A run uses 1.2 L of wash solution, and two equal bottles carry it on board. Each should hold about half as much again as its 0.6 L.

They stand side by side in an open bay, 83 mm from middle to middle. The bay offers 124 mm of depth in front of the pumps and 261 mm of height. Users slide them out forwards with a gloved hand to fill them. During a run the cap is off and pickup hoses hang in through the neck; there is no pressure or suction.

The cap has a 54 x 3 mm thread, 6 mm long. Its skirt reaches 17.5 mm below the rim and is 63 mm across. A flat gasket, 40 to 54 mm across, seals on the rim.

Contents are buffer, water or ethanol, and the bottles are rinsed with dilute bleach. With two in each instrument, that makes 1,000 a year.

With width fixed by the 83 mm pitch and no suction to resist, a square bottle uses the width best. At 78 mm square, 201 mm high and with a 2.4 mm wall it holds about 0.9 L, half as much again as its share. A round one of the same width and height would hold roughly 0.75 L. 

HDPE stands buffer, ethanol and bleach, and blowing makes a hollow body with a threaded neck in one step.

The upright corners have an 18 mm radius, the base 8 mm and the shoulder 11.5 mm, because a blown wall thins most where it stretches into a sharp corner. The mould parts along the diagonal. All four flat sides then lie at 45° to its opening direction and release without draft.

The neck is 54 mm outside and 49 mm inside, wide enough for filling and for several hoses. It rises 22 mm above the shoulder, so the cap's skirt ends 4.5 mm short of it.

CAD program (OpenSCAD, mm):

```openscad
// Wash bottle.

$fn = 96;

WASH_W = 78;
WASH_R = 18;
WASH_H = 201;
WASH_WALL = 2.4;
NECK_D = 54;
eps = 0.01;

// Points of an arc about (x, y), from angle a to angle b.
function arc(x, y, r, a, b, steps = $fn / 4) =
    [for (i = [0 : steps]) let (t = a + (b - a) * i / steps) [x + r * cos(t), y + r * sin(t)]];

// A round post from z = bottom to z = top, with its two rims filleted.
module post(r, bottom, top, bottom_fillet, top_fillet) {
    rotate_extrude()
        polygon(concat(
            [[0, bottom]],
            arc(r - bottom_fillet, bottom + bottom_fillet, bottom_fillet, -90, 0),
            arc(r - top_fillet, top - top_fillet, top_fillet, 0, 90),
            [[0, top]]
        ));
}

// The square bottle's solid form; its diagonal lies along x.
module wash_form(wall, over = 0) {
    shoulder = WASH_H - 22 - wall;
    neck = NECK_D / 2 - wall;
    neck_fillet = wall + 0.3;
    corner = WASH_W / 2 - WASH_R;

    rotate([0, 0, 45])
        hull()
            for (x = [-corner, corner], y = [-corner, corner])
                translate([x, y, 0])
                    post(WASH_R - wall, wall, shoulder, 8 - wall, 11.5 - wall);

    rotate_extrude()
        polygon(concat(
            [[0, shoulder - 1], [neck + wall + 0.4, shoulder - 1], [neck + wall + 0.4, shoulder]],
            arc(neck + neck_fillet, shoulder + neck_fillet, neck_fillet, 270, 180),
            [[neck, WASH_H + over], [0, WASH_H + over]]
        ));
}

difference() {
    wash_form(0);
    wash_form(WASH_WALL, over = eps);
}
```
